Each steered wheel of a site machine hangs on a knuckle: two horizontal ears on a vertical kingpin, and an upright plate that carries the wheel motor. The knuckle needs its two open sides stiffened. Sizes are from the kingpin's axis, at mid-height.

- Ears: 20 mm thick; inner faces 85 mm above and below; side edges 85 mm to left and right.
- Motor plate: inner face 195 mm out, 182 mm wide.
- Motor body: 120 mm diameter, reaching in to 78 mm.
- Motor bolts: four M12, 62 mm to each side and 62 mm above and below; their heads, 20.8 mm across corners, lie on the motor plate's inner face.
- Axle end: sweeps a radius of 69 mm as the wheel steers.
- Two hoses, 16 mm each, leave the motor sideways at mid-height, about 80 to 95 mm out, on one side.
- Load: 24 kN upward at the tyre, 240 mm out; the lower ear passes it to the axle.
- One shape should serve both sides of all four knuckles: 480 a year.

Without sides, the wheel's upward load would have to bend the ears. A plate on each side turns ears and motor plate into a box, and carries that load as shear.

Each is a flat laser-cut plate of 10 mm S355, welded in, 170 mm tall to fill the space between the ears. It runs from 75 to 195 mm out, where it butts on the motor plate. With its outer face flush with the ears' edges, its inner face stands 75 mm from the middle, 15 clear of the motor. Its inner corner is 106 mm from the kingpin, 37 outside the axle's sweep. The motor's bolt heads reach to 72.4 mm, which leaves 2.6 and no room for a weld inside, so the joint with the motor plate is welded from outside, where that plate stands out 6 mm.

The hoses pass through a notch in the inboard edge, 60 mm wide and 40 deep, with 20 mm corner radii. That leaves 55 mm above it and 55 below. The notch is open toward the kingpin and the load comes in through the lower ear, so there only the lower strips carry it: 24,000 / (2 x 55 x 10) = 22 MPa of shear. They also bend together with the ear, as a channel with a section modulus of 27,900 mm³ at the notch's edge: 24,000 x 115 / 27,900 = 99 MPa, well under the 355 at which S355 yields. The plate is symmetrical about mid-height, so it fits left or right.

CAD program (build123d, mm):

```python
"""Knuckle side. y runs outward from the kingpin's axis and z up from mid-height; x = 0 is the middle of the plate's thickness, which sits 80 mm to the side of that axis."""

import math
from build123d import *

FORK = 85
SIDE_Y = 75
WEB_Y = 195
X, Y, Z = Vector(1, 0, 0), Vector(0, 1, 0), Vector(0, 0, 1)
WAYS, PLANES = {"x": X, "y": Y, "z": Z}, {"x": Plane.YZ, "y": Plane.XZ, "z": Plane.XY}
CUT = Mode.SUBTRACT


def rounding(before, corner, after, r):
    """Start, middle and end of the arc that rounds a corner."""
    u, v = (before - corner).normalized(), (after - corner).normalized()
    half = math.radians(u.get_angle(v)) / 2
    return corner + u * r / math.tan(half), corner + (u + v).normalized() * (r / math.sin(half) - r), corner + v * r / math.tan(half)


def outline(plane, corners):
    """A sketch through corners (u, v), or (u, v, radius)."""
    p = [Vector(*c[:2]) for c in corners]
    arcs = [rounding(p[k - 1], p[k], p[(k + 1) % len(p)], c[2]) if len(c) > 2 else (p[k],) for k, c in enumerate(corners)]
    edges = []
    for last, arc in zip(arcs[-1:] + arcs, arcs):
        if (arc[0] - last[-1]).length > 1e-6:
            edges.append(Edge.make_line(last[-1], arc[0]))
        if len(arc) == 3:
            edges.append(Edge.make_three_point_arc(*arc))
    with BuildSketch(plane) as sketch:
        add(Face(Wire(edges)))
    return sketch.sketch


def plane_at(axis, a):
    return Plane(WAYS[axis] * a, PLANES[axis].x_dir, PLANES[axis].z_dir)


def slab(axis, a, b, corners, mode=Mode.ADD):
    extrude(outline(plane_at(axis, a), corners), b - a, WAYS[axis], mode=mode)


def plate(axis, a, b, u, v, r=0, mode=Mode.ADD):
    """A rectangle from u[0] to u[1] and v[0] to v[1], with corner radius r."""
    slab(axis, a, b, [(s, t, r) if r else (s, t) for s, t in ((u[0], v[0]), (u[1], v[0]), (u[1], v[1]), (u[0], v[1]))], mode)


def wide(w, middle=0):
    return middle - w / 2, middle + w / 2


with BuildPart() as p:  # boxes the ears in; the hoses pass its notch
    plate("x", *wide(10), (SIDE_Y, WEB_Y), wide(2 * FORK))
    plate("x", *wide(10), (0, SIDE_Y + 40), wide(60), 20, CUT)

result = p.part
```
